- Purpose: carry torque from a mitre gear to a spur gear inside a robot's wrist.
- Datum: the point where the mitre pair's axes cross; distances outward in mm.
- Mitre gear: bore 10, back face at 26, key 3 × 3 × 12. The mating gear's own shaft ends 11 short of the datum.
- Two bearings, 12 × 28 × 8, from 27 and from 52, with a 1 mm spacer ring of bore 12 outside each.
- Spur gear: bore 10, from 61 to 77, same key, drawn on by an M4 bolt.
- A cover closes the room at 82.5.
- Peak torque 6.4 N·m at up to 3,400 rpm, reversing, in grease.
- Each robot takes two: 600 a year.

The gears and bearings set most diameters, so the work is in the lengths and in keeping enough section at the keys.

I turn the shaft from 42CrMo4 and grind the seats last. The 12 mm middle runs from 26 to 61 and carries both bearings and both spacers. Each end steps down to 10 mm for its gear. The inner end stops at 11, level with the mating shaft's.

The outer end stops at 76.5, half a millimetre inside the spur gear. The bolt's washer therefore presses on the gear and not on the shaft. The M4 thread is 10 deep.

The keyseats are 1.8 mm deep. Counting only the 8.2 mm of shaft left there, 6.4 N·m gives 16T/πd³ = 59 MPa in shear, and about 63 where the M4 thread hollows the shaft, which suits a heat-treatable steel under reversing load. The mitre gear needs no bolt, since it has its own set screw.

The part in CadQuery (millimetres):

```python
"""Cross shaft."""

import math
import cadquery as cq

SLIP = 0.02
TIGHT = 0.01
PITCH = 0.7
DRILL_POINT = 140
KEY_WIDTH, KEY_SUNK, KEY_LENGTH = 3, 1.8, 12  # DIN 6885 A
SCREW, SCREW_DEEP = 4, 10  # DIN 332 D thread
SMALL_MITRE_KEY = 18.5  # from the point where the two axes cross
SMALL_MITRE_BACK = 26
CROSS_GEAR_AT = 61
CROSS_GEAR_LENGTH = 16
CROSS_START = 11
CROSS_END = CROSS_GEAR_AT + CROSS_GEAR_LENGTH - 0.5
LEAD = 0.4

r_end = (10 - SLIP) / 2
r_middle = (12 + TIGHT) / 2

# The turned section, with a lead-in on each square outer corner
shaft = (
    cq.Workplane("XZ")
    .polyline([
        (0, CROSS_START),
        (r_end - LEAD, CROSS_START),
        (r_end, CROSS_START + LEAD),
        (r_end, SMALL_MITRE_BACK),
        (r_middle - LEAD, SMALL_MITRE_BACK),
        (r_middle, SMALL_MITRE_BACK + LEAD),
        (r_middle, CROSS_GEAR_AT - LEAD),
        (r_middle - LEAD, CROSS_GEAR_AT),
        (r_end, CROSS_GEAR_AT),
        (r_end, CROSS_END - LEAD),
        (r_end - LEAD, CROSS_END),
        (0, CROSS_END),
    ])
    .close()
    .revolve(360, (0, 0, 0), (0, 1, 0))
)

# Round-ended keyseats on the +X side
keyseats = (
    cq.Workplane("YZ", origin=(10 / 2 - KEY_SUNK, 0, 0))
    .pushPoints([(0, SMALL_MITRE_KEY), (0, CROSS_GEAR_AT + 8)])
    .slot2D(KEY_LENGTH, KEY_WIDTH, 90)
    .extrude(KEY_SUNK + 1)
)

# Tapped hole in the end, with its pilot drilled three pitches deeper
core = SCREW - PITCH
deep = SCREW_DEEP + 3 * PITCH
point = core / 2 / math.tan(math.radians(DRILL_POINT / 2))
end_thread = (
    cq.Workplane("XZ", origin=(0, 0, CROSS_END))
    .polyline([
        (0, 0),
        (SCREW / 2, 0),
        (SCREW / 2, -SCREW_DEEP),
        (core / 2, -SCREW_DEEP),
        (core / 2, -deep),
        (0, -deep - point),
    ])
    .close()
    .revolve(360, (0, 0, 0), (0, 1, 0))
)

result = shaft.cut(keyseats).cut(end_thread)
```
